This part joins a robot's two shoulder drives, whose axes cross at right angles. Datum: the first drive's output face at x = 0, its axis along x; y points to the robot's back, z up.

- The second output face is at y = 28, facing back, with its axis at x = 67.7.
- Each output has a 16 mm recess 3 mm deep, six M4 threads on a 27 mm circle and, midway between two of them, a 3 mm pin that stands out 4 mm.
- The second drive turns inside an 84 mm round cover about its axis. The cover's back is at y = 39, with a 49 mm opening.
- A split collar clamps on a 58 mm round seat from x = 3 to 17, with M3 screws from above and below at x = 12.
- A rear lid needs M3 threads at x = 67.7, z = ±27.
- A flat lead, 6.2 × 1.5 mm, runs from one drive's 7 mm bore to the other's.
- Either drive gives 54 N m at peak.
- Quantity: 200 a year, left and right alike.

The cover fills the corner between the axes, so the bracket has to go round it: out from the first drive, back past the cover's side, and across behind it. I mill it from one block of 7075, because a bolted corner would need room that isn't there.

A 58 mm boss, 17.2 mm long, carries the collar. A 5.5 mm wall then runs back, 3 mm clear of the cover. An 8 mm rear plate starts at y = 40, 1 mm behind it, and a 46 mm boss reaches through the opening to the second drive.

The weak place is the thin wall, which the second drive twists. It is 71 mm high where it leaves the boss, less a 7 mm cable way: 3 × 54,000 / (64 × 5.5²) = 84 MPa, far below 7075's limit.

Both drives' screws sit in open 36 mm wells on 7 mm floors, so a straight key reaches all twelve. Short spigots centre the drives. Apart from the pin holes the part is symmetrical about z = 0, so turned over it serves the other shoulder.

CAD program (CadQuery, mm):

```python
"""Shoulder bracket. From the pitch module's output face, at x = 0, round to the back of the shoulder drum."""

import math
import cadquery as cq

SHOULDER_X = 219
FIT = 0.03  # off a spigot or a bonded shaft
LEAD = 0.4  # lead-in chamfer
PILOT_DEPTH = 3
CAP_BORE = 12
SHOULDER_DRUM = (84, -63, 39)  # across, y from, y to
COLLAR = (78, 154.8, 168)  # the split collar between chest and shoulder
PLATE = 8
SIDE_X = 78
ROLL_Y = 28

# the Wave 17 module
REAR = 73.3  # output face to the back of its cap's flange
PILOT = 16
OUT_CIRCLE, OUT_COUNT = 27, 6
OUT_CLEAR, OUT_COUNTERBORE = 4.5, 8
PIN = 3


def touch(radius, u, v):
    """Where a line from a circle about the origin, run anticlockwise, leaves it for the point (u, v)."""
    angle = math.atan2(v, u) - math.acos(radius / math.hypot(u, v))
    return radius * math.cos(angle), radius * math.sin(angle)


def output_face(body, at, grip, depth, sink):
    """A link's side of a module's output at a place: spigot, cable bore, pin hole, and screw holes with their heads in one well."""
    spigot = (
        cq.Workplane(at)
        .circle((PILOT - FIT) / 2)
        .extrude(PILOT_DEPTH - 0.5)
        .faces(cq.selectors.DirectionMinMaxSelector(at.zDir))
        .edges()
        .chamfer(LEAD)
    )
    bore = cq.Workplane(at).workplane(offset=PILOT_DEPTH).circle(CAP_BORE / 2).extrude(-(PILOT_DEPTH + depth))
    well = cq.Workplane(at).workplane(offset=-grip).circle((OUT_CIRCLE + OUT_COUNTERBORE + 1) / 2).extrude(-sink)
    screws = cq.Workplane(at).polarArray(OUT_CIRCLE / 2, 0, 360, OUT_COUNT).circle(OUT_CLEAR / 2).extrude(-grip)

    # The pin stands out of the output face and clocks the link.
    x, y = OUT_CIRCLE / 2 * math.cos(math.radians(30)), OUT_CIRCLE / 2 * math.sin(math.radians(30))
    pin_d, pin_depth = PIN + 0.05, 4.6
    pin = cq.Workplane(at).moveTo(x, y).circle(pin_d / 2).extrude(-pin_depth)
    tip = cq.Solid.makeCone(pin_d / 2, 0, 0.3 * pin_d, at.toWorldCoords((x, y, -pin_depth)), at.zDir * -1)

    return body.union(spigot).cut(bore).cut(well).cut(screws).cut(pin).cut(cq.Workplane(obj=tip))


SHOULDER_FACE = SIDE_X + REAR
BRACKET_BACK = SHOULDER_DRUM[2] + 1 + PLATE

centre, web, front = SHOULDER_X - SHOULDER_FACE, COLLAR[2] + 0.5 - SHOULDER_FACE, BRACKET_BACK - PLATE

# the pitch and roll modules, as the shoulder bracket sees them
PITCH_OUT = cq.Plane(origin=(0, 0, 0), xDir=(0, 0, 1), normal=(-1, 0, 0))
ROLL_OUT = cq.Plane(origin=(centre, ROLL_Y, 0), xDir=(1, 0, 0), normal=(0, -1, 0))

part = cq.Workplane("YZ").circle(58 / 2).extrude(web)

u, v = touch(31, front, -37)
side_plate = (
    cq.Workplane("YZ", origin=(web, 0, 0))
    .moveTo(front, -37)
    .lineTo(BRACKET_BACK, -37)
    .lineTo(BRACKET_BACK, 37)
    .lineTo(front, 37)
    .lineTo(u, -v)
    .threePointArc((-31, 0), (u, v))
    .close()
    .extrude(5.5)
)

u, v = touch(33, web + 5.5 - centre, 37)
back_plate = (
    cq.Workplane("XZ", origin=(0, BRACKET_BACK, 0))
    .moveTo(web + 5.5, 37)
    .lineTo(web + 5.5, -37)
    .lineTo(centre + u, -v)
    .threePointArc((centre + 33, 0), (centre + u, v))
    .close()
    .extrude(PLATE)
)

boss = cq.Workplane("XZ", origin=(centre, front, 0)).circle(46 / 2).extrude(front - ROLL_Y)
part = part.union(side_plate).union(back_plate).union(boss)

part = output_face(part, PITCH_OUT, 7, 7, web)
part = output_face(part, ROLL_OUT, 7, 7, BRACKET_BACK)

# cable way
part = part.cut(cq.Workplane("XZ", origin=(web + 3, BRACKET_BACK, 0)).circle(7 / 2).extrude(BRACKET_BACK))

for side in (1, -1):
    # a blind M3 thread, with the drilled room under it
    thread = (
        cq.Workplane("XZ", origin=(12, 0, side * 29))
        .polyline([(r, -side * z) for r, z in ((0, 0), (1.5, 0), (1.5, 6), (1.25, 6), (1.25, 7), (0, 7.75))])
        .close()
        .revolve(360, (0, 0), (0, 1))
    )
    hole = cq.Workplane("XZ", origin=(centre, BRACKET_BACK, side * 27)).circle(3 / 2).extrude(PLATE)
    part = part.cut(thread).cut(hole)

result = part
```
